- Every removable rotor arm of a drone ends in a square aluminium tube that slides into a socket in the wing. This part holds the electrical plug in the tube's end and guides the tube in.
- Tube: 30 mm square outside, 28 mm inside.
- Socket: 30.1 mm square. Its floor is 2.5 mm beyond the tube's end when the arm is home.
- Plug: round body 24 mm across and 14 mm long, on the tube's axis, its front face level with the socket's floor. From that face a keyed tip 20 mm across reaches 8 mm further, into its mate in the wing. Wires leave from its back, down the tube.
- The tube carries the arm's loads. Here there is only the push and pull of the plug; take 50 N.
- Crews fit the arms by hand in the field, hundreds of times. 240 pieces a year.

A round plug has to sit in a square tube, with a nose around it that finds the socket. Both go into one small PA12 print.

The nose is a flange 29.8 mm square and 2 mm thick that covers the tube's end. It is 0.1 mm a side smaller than the tube, so that the tube and not the plastic sets the fit in the socket. The adhesive's gap is wider than that, and a carrier bonded off centre can stand 0.05 mm proud of the tube on one side, or more with the print's tolerance. Once the adhesive has set, any proud edge is filed flush with the tube. Its front edges have a 1 mm chamfer to lead the arm in. At 2 mm it stops 0.5 mm short of the socket's floor, so it never bottoms before the arm is home.

Behind it a 27.7 mm square body enters the tube for 10 mm, with 0.15 mm a side for adhesive. The square shape also stops the carrier from turning. The round plug is held in it by adhesive alone, and is bonded in while joined to its mate, which lines up the key. A 24.3 mm bore runs right through, so the wires pass freely and the plug is bonded over 12 mm of its length. That is about 900 mm², and 50 N loads it with 0.06 MPa. The wall is thinnest at the middle of each side: 1.7 mm along the body, and 1.25 mm at the very front, between the chamfer and the bore's 0.5 mm lead-in.

The model, in CadQuery:

```python
"""Plug carrier. z runs from the nose's front face into the tube, whose end lies at z = 2; the socket's floor is at z = -0.5."""

import cadquery as cq

GLUE = 0.15  # bond line
LEAD_IN = 0.5
SPIGOT_SIDE = 30
SPIGOT_WALL = 1
SPIGOT_CARRIER = 12
PLUG_D = 24  # keyed hybrid connector of size M23

inside = SPIGOT_SIDE - 2 * SPIGOT_WALL - 2 * GLUE

carrier = (
    cq.Workplane("XY")
    .box(SPIGOT_SIDE - 0.2, SPIGOT_SIDE - 0.2, 2, centered=(True, True, False))
    .faces("<Z")
    .edges()
    .chamfer(1)
    .faces(">Z")
    .workplane()
    .rect(inside, inside)
    .extrude(SPIGOT_CARRIER - 2)
    .faces(">Z")
    .workplane()
    .hole(PLUG_D + 2 * GLUE)
    .faces("<Z")
    .edges("%CIRCLE")
    .chamfer(LEAD_IN)
)

result = carrier
```
